An arch over a driverless truck carries its navigation lidar and lamps. This is its right leg. Heights are in mm above the deck it stands on.

- Inboard is a steel post with M12 threads at 73, 250 and 427, and a lead opening at 505.
- At 1,565 the leg's axis, 25 outboard of the post's face, meets a member leaning inward at 45°, of the same section and welded on.
- The part carries less than 10 kg from above. The lidar must not sway.
- A lamp bracket goes on the inboard side, with two M6 through-screws 48 apart at 816 and its lead at 886.
- An antenna goes on the fork side, with M4 fixings 152 apart about 846. An obstacle sensor goes on the opposite side, 110 apart about 692. Each has a lead at its middle.
- Leads should be out of sight.
- Room outboard of the post: 60.

Hidden leads and a steady lidar both ask for a closed tube. I take 100 by 50 by 3 mm in S235, with the long side along the truck, where braking shakes the arch. It is sawn square at the foot and at 22.5° at the top, half of the 45° turn, so both members meet with equal faces.

The M12 screws clamp only the inner wall. Their heads go in through 25 mm holes in the outer wall, which plugs close later. Clamping through both walls would squeeze the tube.

The lamp's screws do pass right through. Their holes are 6.6 mm outside and 10.2 mm inside, so a sleeve can enter from the inboard side, rest against the outer wall and take the clamping force.

Antenna and sensor have no access from behind, so they get 6 mm holes for M4 rivet nuts, with 11 mm lead holes between. A 30 mm hole at 505 lets the looms in. Two tapped M5 holes sit near the top of the inner wall.

CAD program (build123d, mm):

```python
"""Right arch leg. Also carries the spot lamp, the antenna and the side sensor."""

from math import radians, tan
from build123d import *

SIDES = (-1, 1)
CLEAR = {3: 3.4, 4: 4.5, 5: 5.5, 6: 6.6, 8: 9, 10: 11, 12: 13.5, 16: 17.5, 20: 22}
RIVET_HOLE = {4: 6, 5: 7, 6: 9}  # for blind rivet nuts
DECK_TOP = 400
LEAD_HOLE = 25
ARCH_W = 50
ARCH_DEEP = 100
ARCH_WALL = 3
ARCH_R = 5
ARCH_MITRE = 22.5
ARCH_KNEE = 1965
ARCH_BOLTS, ARCH_FEED, ACCESS = (473, 650, 827), 905, 25
SPOT_Z = 1216
SPOT_BOLTS = (-24, 24)
SPOT_FEED, SLEEVE = SPOT_Z + 70, (7, 10, ARCH_W - ARCH_WALL)
ANTENNA_Z, ANTENNA_EARS, SIDE_SENSOR_Z, SIDE_SENSOR_EARS, SPARE_Z = 1246, 76, 1092, 55, 1883


def studs(points, d, length, plane=Plane.XY, mode=Mode.ADD):
    with Locations(plane), Locations(*points):
        Cylinder(d / 2, length, align=(Align.CENTER, Align.CENTER, Align.MIN), mode=mode)


def holes(points, d, depth, plane=Plane.XY):
    """Holes from the plane along its normal; one at a thread's major diameter is tapped, but those for rivet nuts stay plain."""
    studs(points, d, depth, plane, Mode.SUBTRACT)


def arch_length(length, start, end):
    """Tube along Z, mitred at both ends; +X is the outside of the arch."""
    with BuildPart() as tube:
        with BuildSketch(Plane.XY.offset(-ARCH_W)):
            RectangleRounded(ARCH_W, ARCH_DEEP, ARCH_R)
            RectangleRounded(ARCH_W - 2 * ARCH_WALL, ARCH_DEEP - 2 * ARCH_WALL, ARCH_R - ARCH_WALL, mode=Mode.SUBTRACT)
        extrude(amount=length + 2 * ARCH_W)
        split(bisect_by=Plane((0, 0, 0), z_dir=(tan(radians(start)), 0, 1)), keep=Keep.TOP)
        split(bisect_by=Plane((0, 0, length), z_dir=(-tan(radians(end)), 0, 1)), keep=Keep.BOTTOM)
    return tube.part


OUTER_WALL, INNER_WALL = Plane.YZ.offset(ARCH_W / 2 - ARCH_WALL), Plane.YZ.offset(-ARCH_W / 2)


def make_left_arch_leg():
    with BuildPart() as leg:
        add(arch_length(ARCH_KNEE - DECK_TOP, 0, ARCH_MITRE))
        holes([(0, z - DECK_TOP) for z in ARCH_BOLTS], ACCESS, ARCH_WALL, OUTER_WALL)
        holes([(0, z - DECK_TOP) for z in ARCH_BOLTS], CLEAR[12], ARCH_WALL, INNER_WALL)
        holes([(0, ARCH_FEED - DECK_TOP)], LEAD_HOLE + 5, ARCH_WALL, INNER_WALL)
        holes([(y, SPARE_Z - DECK_TOP) for y in SPOT_BOLTS], 5, ARCH_WALL, INNER_WALL)
    return leg.part


with BuildPart() as leg:
    add(make_left_arch_leg())
    holes([(y, SPOT_Z - DECK_TOP) for y in SPOT_BOLTS], CLEAR[6], ARCH_WALL, OUTER_WALL)
    holes([(y, SPOT_Z - DECK_TOP) for y in SPOT_BOLTS], SLEEVE[1] + 0.2, ARCH_WALL, INNER_WALL)
    holes([(0, SPOT_FEED - DECK_TOP)], 11, ARCH_WALL, INNER_WALL)
    for y, z, ears in ((ARCH_DEEP / 2, ANTENNA_Z, ANTENNA_EARS), (ARCH_WALL - ARCH_DEEP / 2, SIDE_SENSOR_Z, SIDE_SENSOR_EARS)):
        holes([(0, z - DECK_TOP + s * ears) for s in SIDES], RIVET_HOLE[4], ARCH_WALL, Plane.XZ.offset(-y))
        holes([(0, z - DECK_TOP)], 11, ARCH_WALL, Plane.XZ.offset(-y))

result = leg.part
```
